Each pole of a 2000 A circuit breaker needs a lower terminal. It takes the current from the moving contact's braids to the customer's connector, and the moving contact swings on it. Distances run forward from its rear face, in mm.

- Rear face 60 x 20, with two M10 screws side by side, 30 apart.
- Braids: five rows of nine, welded on top, at 29.5 to 61.5 in steps of 8. Each end is 5.7 across and cut 35° aslant. The eight main braids of a row carry 50 A each.
- Pivot: a hardened 10 mm pin, 80 long, lies crosswise at 49, at mid-height, and must not turn in the terminal. The contact's two legs run on its ends, 60.6 apart.
- A resin holder is moulded round the terminal from 11 to 24.

In a fault the pin is pulled forward with an estimated 2 kN: 7 kN on the pole's conductors less 5 kN in its links. Allow 3.5 A/mm² at most. We build 60,000 a year.

The connector face is 60 x 20, so the cheapest conductor is copper bar of that section, sawn to length. Only the ends, holes and threads are machined. Silver plating keeps the bolted joint's resistance low.

The bar is 65 mm long. The front braid row is centred at 61.5, and an end 5.7 across cut at 35° needs 3.5 mm beyond that.

For the full current, the tightest section lies where the M10 threads pass the 9 mm cross hole: about 870 mm², or 2.3 A/mm² at 2000 A. The pin's hole leaves only 5 mm of copper above and below, 600 mm² in all. Just two of the five rows lie in front of it, so 800 A passes there, at 1.3 A/mm². The hole is reamed to 9.97 so that the pin presses in.

The 9 mm cross hole fills with resin when the holder is moulded. Without it the smooth bar could slide under the 2 kN. It lies 19 from the rear face, wholly under the holder.

Copper threads are soft, so the M10 holes are tapped 18 deep.

The part in CadQuery (millimetres):

```python
"""Lower terminal. The moving contact's pin is pressed through it, under the braids.
y runs rearward: the front end is at y = 103, and the rear face, from which the brief measures forward, at y = 168. z = 0 is mid-height."""

from math import radians, tan
import cadquery as cq

TIGHT = 0.03  # a pressed pin is so much over it; holes for bought dowels are reamed so much under
SIDES = (-1, 1)
COARSE = {4: 0.7, 5: 0.8, 6: 1, 8: 1.25, 10: 1.5}  # pitches of the threads
DEPTH = 167
FRAME_Y = 149
BAR_WIDE, BAR_THICK, TERMINAL_END, TERMINAL_HOLES = 60, 20, DEPTH + 1, 30
TERMINAL_THREAD, KEY_D = (10, 22, 18), 9  # M10, drilled and tapped so deep; the hole that keys the bar in its holder
LOWER_FRONT = 103
CAGE_PIVOT = (119, 57)
POLE_PIN_D = 10


def drilled_hole(diameter, deep, tapped=0):
    """A blind hole from y = 0 down, ending in the drill's point; under a thread of the tapped length it has the core's size."""
    core = (diameter - COARSE[diameter] if tapped else diameter) / 2
    thread = [(diameter / 2, 0), (diameter / 2, -tapped), (core, -tapped)] if tapped else [(core, 0)]
    return (
        cq.Workplane("XY")
        .polyline([(0, 0), *thread, (core, -deep), (0, -deep - core / tan(radians(59)))])
        .close()
        .revolve(360, (0, 0, 0), (0, 1, 0))
    )


def terminal(front):
    """A silver-plated bar. Its milled rear end takes the customer's connector on two M10 screws."""
    bar = cq.Workplane("XY", origin=(0, front, 0)).box(
        BAR_WIDE, TERMINAL_END - front, BAR_THICK, centered=(True, False, True)
    )
    for s in SIDES:
        bar = bar.cut(drilled_hole(*TERMINAL_THREAD).translate((s * TERMINAL_HOLES / 2, TERMINAL_END, 0)))
    key = cq.Workplane("XY", origin=(0, FRAME_Y, 0)).circle(KEY_D / 2).extrude(BAR_THICK, both=True)
    return bar.cut(key)


pin_hole = (
    cq.Workplane("YZ", origin=(0, CAGE_PIVOT[0], 0))
    .circle((POLE_PIN_D - TIGHT) / 2)
    .extrude(BAR_WIDE, both=True)
)

result = terminal(LOWER_FRONT).cut(pin_hole)
```
